- Twenty a year, for the joints of a small indoor robot arm.
- The piece carries the next link round a servo and turns with its output, ±90°.
- Datum: the output axis, at the middle of the servo.
- Output horn: face 19 mm to one side, 20.5 mm across, with a boss 8 mm across and 1.8 mm high, its edge chamfered 0.3 mm, and eight M2 threads, 2 mm deep, on a 16 mm circle.
- Idler ring: face 19 mm to the other side, same threads, no boss.
- Next link: a flat face 28 mm from the axis and square to the arm. It has four M2 threads at 45° on a 16 mm circle and two 2 mm pins at 90° and 270°, or else a second horn like the first.
- Everything fixed to the servo stays within 19.2 mm of the axis across the swing.
- A cable loom has to be tied to one side.
- Loads: 3.7 N·m tilting the link sideways; 4.1 N·m about the axis.

Two faces 38 mm apart and a third square to them make a fork, so I laser it from 2 mm 5052-H32 and bend it twice.

The tilting load puts 3.7 / 0.04 m = 93 N on each leg. The web bends 14.3 mm from the screws, where 19.6 mm of width is left: about 100 MPa, against a yield near 190.

The horn's 1.8 mm boss blocks a fork that slides on from the side. A 30° ramp ground inside that leg's tip lifts it over the boss, and the 8.2 mm hole then snaps round it and centres the fork.

Two bends never land both legs exactly in line. The idler leg's four screw holes are therefore 2.6 mm, while the horn's are 2.2.

The web's inner face is 26 mm from the axis. Screw heads with their washers stand up to 2.3 mm high on it and pass the servo's fittings by 4.5 mm. Round tips follow the axis, and a 6 mm window in each leg takes a cable tie.

The model, in CadQuery:

```python
"""Hinge bracket. The web's outer face is on z = 0, the legs point up, and the output axis runs along x at z = 28.
The horn's leg lies toward -x, the idler's toward +x."""

import math
import cadquery as cq

SERVO_D = 34
HORN_PROUD = 2
HORN_PCD = 16
HORN_FACE = SERVO_D / 2 + HORN_PROUD
M2_CLEAR = 2.2
PILOT_D = 8.2
SHEET, BEND_R, BRACKET_W = 2, 2, 24
HINGE_REACH, HINGE_WINDOW_D, HINGE_WINDOW_AT = 28, 6, 17
RAMP_L, RAMP_ANGLE = 2.7, 30
RAMP_DEEP = RAMP_L * math.tan(math.radians(RAMP_ANGLE))
SCREW_ANGLES = (45, 135, 225, 315)
ALL_ANGLES = range(0, 360, 45)
IDLER_HOLE_D = 2.6  # takes up the scatter of the fork's two bends


def on_horn(angles):
    """Places on the horn's bolt circle."""
    return [(HORN_PCD / 2 * math.cos(math.radians(a)), HORN_PCD / 2 * math.sin(math.radians(a))) for a in angles]


def channel(inside, height):
    """A bracket's bent sheet, open at the top."""
    outer = (
        cq.Workplane("XY")
        .box(inside + 2 * SHEET, BRACKET_W, height, centered=(True, True, False))
        .edges("|Y and <Z")
        .fillet(BEND_R + SHEET)
    )
    inner = (
        cq.Workplane("XY", origin=(0, 0, SHEET))
        .box(inside, BRACKET_W, height, centered=(True, True, False))
        .edges("|Y and <Z")
        .fillet(BEND_R)
    )
    return outer.cut(inner)


leg_outline = (
    cq.Workplane("YZ")
    .moveTo(-BRACKET_W / 2, 0)
    .lineTo(BRACKET_W / 2, 0)
    .lineTo(BRACKET_W / 2, HINGE_REACH)
    .threePointArc((0, HINGE_REACH + BRACKET_W / 2), (-BRACKET_W / 2, HINGE_REACH))
    .close()
    .extrude(HORN_FACE + SHEET, both=True)
)
leg_holes = (
    cq.Workplane("YZ", origin=(0, 0, HINGE_REACH))
    .circle(PILOT_D / 2)
    .pushPoints(on_horn(ALL_ANGLES))
    .circle(M2_CLEAR / 2)
    .moveTo(0, -HINGE_WINDOW_AT)
    .circle(HINGE_WINDOW_D / 2)
    .extrude(HORN_FACE + SHEET, both=True)
)
idler_holes = (
    cq.Workplane("YZ", origin=(HORN_FACE, 0, HINGE_REACH))
    .pushPoints(on_horn(SCREW_ANGLES))
    .circle(IDLER_HOLE_D / 2)
    .extrude(SHEET)
)
ramp = (
    cq.Workplane("XZ", origin=(-HORN_FACE, 0, HINGE_REACH + BRACKET_W / 2))
    .polyline([(0, 0), (-RAMP_DEEP, 0), (0, -RAMP_L)])
    .close()
    .extrude(BRACKET_W / 2, both=True)
)
web_holes = (
    cq.Workplane("XY")
    .circle(PILOT_D / 2)
    .pushPoints(on_horn(ALL_ANGLES))
    .circle(M2_CLEAR / 2)
    .extrude(SHEET)
)

hinge = (
    channel(2 * HORN_FACE, HINGE_REACH + BRACKET_W / 2)
    .intersect(leg_outline)
    .cut(leg_holes)
    .cut(idler_holes)
    .cut(ramp)
    .cut(web_holes)
)

result = hinge
```
